A folding two-blade propeller is held between two flat plates, and we need the piece that keeps those plates apart. Take the rotor axis as datum. The blades turn on pivots 36 mm to each side of it. Each blade root is 7.4 mm thick and 34 mm wide, with a round heel of 17 mm radius about its pivot, and lies between two friction washers of 1.6 mm. Four M4 screws at 11 mm each way from the axis clamp plates and spacer to the motor. The propeller lifts 132 N and takes 4.9 N m at 3,450 rpm. The piece must also stop each blade when it is folded 90 degrees either way, without touching the heel in flight. It works outdoors in spray. We need 120,000 a year.

The height follows from what lies between the plates: 7.4 + 2 x 1.6 = 10.6 mm. At 120,000 a year I die-cast it in A380, parted at half height so that the draft runs both ways, and paint it against spray.

A folded blade lays its straight side 17 mm from its pivot, or 19 mm from the rotor axis. The spacer's flanks stand at 18.9 mm, so the blade stops almost parallel to them. In the middle each flank is hollowed to 17.9 mm radius about the pivot, which gives the heel 0.9 mm of clearance. The stop is the flat on each side of that hollow.

The block is 32 mm long. A central hole and a cross window take out metal that does no work, and leave walls of 2 to 3 mm between the openings and the four 4.5 mm screw holes. The clamping force passes straight through the metal round those holes.

The part in FreeCAD (millimetres):

```python
"""Clamp spacer. Its flanks stop the folded blades, and are hollowed where the heels pass."""

import math
import FreeCAD as App
import Part
from FreeCAD import Vector

M4_CLEAR = 4.5
PIVOT = 36
BLADE_ROOT = 34
ROOT_THICK = 7.4
FRICTION_WASHER = 1.6
PROP_SCREWS = [(x, y) for x in (-11, 11) for y in (-11, 11)]
PROP_GAP, SPACER_HALF = ROOT_THICK + 2 * FRICTION_WASHER, 16


def tan(degrees):
    return math.tan(math.radians(degrees))


def outline(x, y, r, z):
    """The arcs and lines round a centred rectangle, 2x by 2y, with corners of radius r."""
    centres = [Vector(sx * (x - r), sy * (y - r), z) for sx, sy in ((1, 1), (-1, 1), (-1, -1), (1, -1))]
    ways = [Vector(1, 0, 0), Vector(0, 1, 0), Vector(-1, 0, 0), Vector(0, -1, 0)]
    edges = []
    for k, centre in enumerate(centres):
        a, b = ways[k], ways[(k + 1) % 4]
        start, end = centre + a * r, centre + b * r
        middle = centre + (a + b) * (r / math.sqrt(2))
        edges.append(Part.Arc(start, middle, end).toShape())
        edges.append(Part.makeLine(end, centres[(k + 1) % 4] + b * r))
    return edges


def flank(a, b):
    """The plane or cone between two like edges."""
    a0, a1 = [v.Point for v in a.Vertexes]
    b0, b1 = [v.Point for v in b.Vertexes]
    if isinstance(a.Curve, Part.Circle):
        return Part.makeLine(a0, b0).revolve(a.Curve.Center, Vector(0, 0, 1), 90)
    return Part.Face(Part.makePolygon([a0, a1, b1, b0, a0]))


def slab(x, y, r, z0, z1, draft):
    """An outline raised from z0 to z1, leaning in by the draft."""
    lean = abs(z1 - z0) * tan(draft)
    foot, top = outline(x, y, r, z0), outline(x - lean, y - lean, r - lean, z1)
    faces = [Part.Face(Part.Wire(foot)), Part.Face(Part.Wire(top))]
    faces += [flank(a, b) for a, b in zip(foot, top)]
    skin = Part.makeCompound(faces)
    skin.sewShape()
    return Part.makeSolid(skin.Shells[0])


def peg(x, y, z0, z1, d, draft=1.0):
    """A round post or core pin, d across at z0; it narrows toward z1 by the draft, or widens if that is negative."""
    length = z1 - z0
    return Part.makeCone(d / 2, d / 2 - length * tan(draft), length, Vector(x, y, z0))


half = PIVOT - BLADE_ROOT / 2 - 0.1
middle = PROP_GAP / 2

hollow = peg(PIVOT, 0, middle, PROP_GAP, BLADE_ROOT + 1.8, -2)
upper = slab(half, SPACER_HALF, 4, middle, PROP_GAP, 2)
upper = upper.cut(slab(half - 3.5, 5.5, 2, middle, PROP_GAP, -3))
upper = upper.cut([hollow, hollow.rotated(Vector(0, 0, 0), Vector(0, 0, 1), 180)])
upper = upper.cut([peg(0, 0, middle, PROP_GAP, 21, -3)] + [peg(x, y, middle, PROP_GAP, M4_CLEAR, -3) for x, y in PROP_SCREWS])

lower = upper.mirror(Vector(0, 0, middle), Vector(0, 0, 1))
spacer = upper.fuse(lower).removeSplitter()

result = spacer
Part.show(result)
```
